We need a soft mount for the corners of a video transmitter board in a small quadcopter, four per craft and 200,000 a year.

z = 0 is the top of the rubber damper that yours stands on. That damper has a 2.5 mm bore, free for 0.8 mm down. The video board is 1.0 mm thick with 3.0 mm holes, its underside at z = 2.2. On top, at z = 5.4, rests a canopy foot 5.6 mm across, or at one corner a screw head of 3.6 mm. An M1.4 screw passes down the middle of everything.

The board weighs 5.1 g, so a 2 m fall puts about 5 N on each corner. The assembler pushes your part into the board from above, then sets the board down on the lower dampers before any screw is in. It should find its place and stay there.

Two moments at the bench shape this part: getting it through a 3.0 mm hole, and standing the board up without screws. It is compression moulded in silicone.

For the first, the lower flange is a nose that starts at 3.4 mm and widens to 4.5 mm over 1.3 mm, so it squeezes through gradually once it has started. Its start is 0.4 mm wider than the hole, and the flat ledge there catches on the board by 0.2 mm all round: the assembler has to tilt the part and work one side in first. The waist behind it is 3.2 mm across and 1.0 mm long, 0.2 over the hole, and holds the board at z = 2.2.

For the second, a spigot 0.8 mm long stands below the nose. It tapers from 2.7 to 2.4 mm, so it enters the 2.5 mm bore beneath easily and ends snug.

The upper flange is a plain 4.5 mm disc, 2.2 mm thick with a rounded top edge, under the canopy foot or screw head. The 1.5 mm bore leaves 0.85 mm of rubber at the waist. It clears the M1.4 screw only as moulded: the board's hole squeezes the waist from 3.2 to 3.0 mm, and the bore there closes to between 1.0 mm (√(3.0² − 3.2² + 1.5²), if no rubber escapes lengthwise) and about 1.3 mm. So the screw rubs, and has to be turned through the waist; the soft rubber gives way to it.

CAD program (CadQuery, mm):

```python
"""Video damper."""

import cadquery as cq

BOSS_TOP = 10.2
POST_D = 2.7
BOARD_Z = 12.4
BOARD_T = 1
DAMPER_D, DAMPER_FLANGE = 4.5, BOARD_Z - BOSS_TOP
RUBBER_GRIP = 0.2  # waists and necks over their holes
SPIGOT_L, DAMPER_BORE, NOSE_D, NOSE_L = 0.8, 1.5, 3.4, 1.3  # a video damper's tapered nose leads it through its board, and its spigot centres it in the damper below
VIDEO_HOLE = 3


def damper_top(hole):
    return (
        cq.Workplane("XY", origin=(0, 0, DAMPER_FLANGE))
        .circle((hole + RUBBER_GRIP) / 2)  # the groove that takes the board
        .extrude(BOARD_T)
        .faces(">Z")
        .workplane()
        .circle(DAMPER_D / 2)
        .extrude(DAMPER_FLANGE)
        .faces(">Z")
        .edges()
        .fillet(0.5)
    )


def make_video_damper():
    # nose and spigot
    nose = (
        cq.Workplane("XZ")
        .polyline([
            (0, -SPIGOT_L),
            (POST_D / 2 - 0.15, -SPIGOT_L),
            (POST_D / 2, 0),
            (NOSE_D / 2, 0),
            (DAMPER_D / 2, NOSE_L),
            (DAMPER_D / 2, DAMPER_FLANGE),
            (0, DAMPER_FLANGE),
        ])
        .close()
        .revolve(360, (0, 0, 0), (0, 1, 0))
    )
    return nose.union(damper_top(VIDEO_HOLE)).faces(">Z").workplane().hole(DAMPER_BORE)


result = make_video_damper()
```
